- Job: body of a potted rectifier. It carries heat from a flat ceramic plate to a cooler or to fan air, holds liquid resin until it cures, and is the earthed metal.
- Datum: the flat cooler's face, and the body's centre line.
- Cooler: two M4 screws from behind, on the centre line, 25 to 45 mm apart, 1.2 Nm, into DIN 562 square nuts (7 x 7 x 2.2 mm).
- Ceramic plate: 50 x 25 x 0.6 mm, glued down flat. Conductors on it reach 4.1 mm above its seat and need 3 mm of resin over them.
- Live blades stand up with their outer faces 10.9 mm either side of the centre line; 3 mm of air to bare metal, which begins where the resin ends, 0.1 mm below the wall tops.
- Separate end closures are pushed in from both ends and must be gripped.
- Heat: 100 W into a 65 °C cooler, or 30 W into fan air at 50 °C.
- Room: 65 x 36 mm, 28 mm high.
- 100,000 a year.

Everything the brief asks for can run along one axis: trough, fins and a slot for nuts. So it is one extruded section in 6063-T6, sawn to 57 mm and left bare for earthing.

The T-slot, 7.3 x 3.7 mm with a 4.4 mm mouth, keeps the square nuts from turning and takes any screw spacing up to 50 mm. 

A 5.4 mm spine carries the heat down: 100 W over 8.6 mm costs 100 × 0.0086/(200 × 0.00031) = 14 K. Three 1 mm fins a side bring the surface to about 110 cm², or 55 K at 30 W with a fan at 50 W/m²K.

The floor is 23 mm wide between two gutters, so the plate overhangs it and the path from live copper to metal grows. It lies 7.8 mm below the wall tops, which leaves room for the conductors and their resin. Each 1.5 mm wall has a lip, which holds the end closures. Resin covers its inner face, so bare metal begins 3.1 mm from a blade.

The part in CadQuery (millimetres):

```python
"""Heat sink. One extruded section: trough, spine, three serrated fins a side, and a fork with the T-slot."""

import cadquery as cq

LENGTH, WIDTH, HEIGHT = 57, 32, 24
FINS, FIN_T, FIN_PITCH, EDGE_R = 3, 1, 4.7, 0.4
SERRATION_PITCH, SERRATION_R, SERRATION_DEPTH = 1, 0.8, 0.1
SPINE_W, FORK_W = 5.4, 10.4
SLOT_W, SLOT_MOUTH = 7.3, 4.4  # T-slot for DIN 562 M4 square nuts, 7 x 7 x 2.2
TROUGH_Z, GUTTER_Z, FLOOR_Z = 14.3, 15.3, 16.2
FLOOR_W, FLOOR_SLOPE, WALL_T = 23, 0.5, 1.5
LIP_W, LIP_T, LIP_R = 0.7, 1, 0.5
RIB_Z, RIB_R, RIB_H = 19.7, 1, 0.7
TROUGH_W = WIDTH - 2 * WALL_T
CAP_TOP = 27.2
CAP_PLAY = 0.15


def bar(width, z, height):
    """A full-length bar, centred across the width, standing on z."""
    return cq.Workplane("XY", origin=(0, 0, z)).box(LENGTH, width, height, centered=(True, True, False))


def end_plane():
    """The section plane at the low end of the length."""
    return cq.Workplane("YZ", origin=(-LENGTH / 2, 0, 0))


def trough_room():
    """The room in and over the trough: a raised floor between two gutters, and a rib and a lip on each wall that key caps and resin."""
    floor = (
        end_plane()
        .polyline([
            (-FLOOR_W / 2 - FLOOR_SLOPE, GUTTER_Z),
            (FLOOR_W / 2 + FLOOR_SLOPE, GUTTER_Z),
            (FLOOR_W / 2, FLOOR_Z),
            (-FLOOR_W / 2, FLOOR_Z),
        ])
        .close()
        .extrude(LENGTH)
    )
    lip_y = (TROUGH_W - LIP_W) / 2
    lips = (
        end_plane()
        .pushPoints([(-lip_y, HEIGHT - LIP_T / 2), (lip_y, HEIGHT - LIP_T / 2)])
        .rect(LIP_W, LIP_T)
        .extrude(LENGTH)
    )
    rib_y = TROUGH_W / 2 + RIB_R - RIB_H
    ribs = end_plane().pushPoints([(-rib_y, RIB_Z), (rib_y, RIB_Z)]).circle(RIB_R).extrude(LENGTH)
    return (
        bar(TROUGH_W, GUTTER_Z, HEIGHT - GUTTER_Z)
        .cut(floor)
        .cut(lips)
        .cut(ribs)
        .union(bar(WIDTH, HEIGHT, CAP_TOP + CAP_PLAY - HEIGHT))
        .edges("|X")
        .filter(
            lambda e: abs(abs(e.Center().y) - (TROUGH_W / 2 - LIP_W)) < 0.01
            and abs(e.Center().z - HEIGHT) < 0.01
        )
        .fillet(LIP_R)
    )


sink = bar(SPINE_W, 0, TROUGH_Z).union(bar(FORK_W, 0, FIN_PITCH + FIN_T))
for i in range(FINS):
    sink = sink.union(bar(WIDTH, i * FIN_PITCH, FIN_T))
sink = sink.union(bar(WIDTH, TROUGH_Z, HEIGHT - TROUGH_Z)).edges("|X").fillet(EDGE_R)

sink = sink.cut(bar(SLOT_MOUTH, 0, FIN_T)).cut(bar(SLOT_W, FIN_T, FIN_PITCH - FIN_T))

for i in range(FINS):
    reach = (WIDTH - (SPINE_W if i else FORK_W)) / 2 - SERRATION_PITCH
    level = i * FIN_PITCH + FIN_T + SERRATION_R - SERRATION_DEPTH
    for k in range(int(reach / SERRATION_PITCH)):
        y = WIDTH / 2 - (k + 1) * SERRATION_PITCH
        sink = sink.cut(end_plane().pushPoints([(-y, level), (y, level)]).circle(SERRATION_R).extrude(LENGTH))

result = sink.cut(trough_room())
```
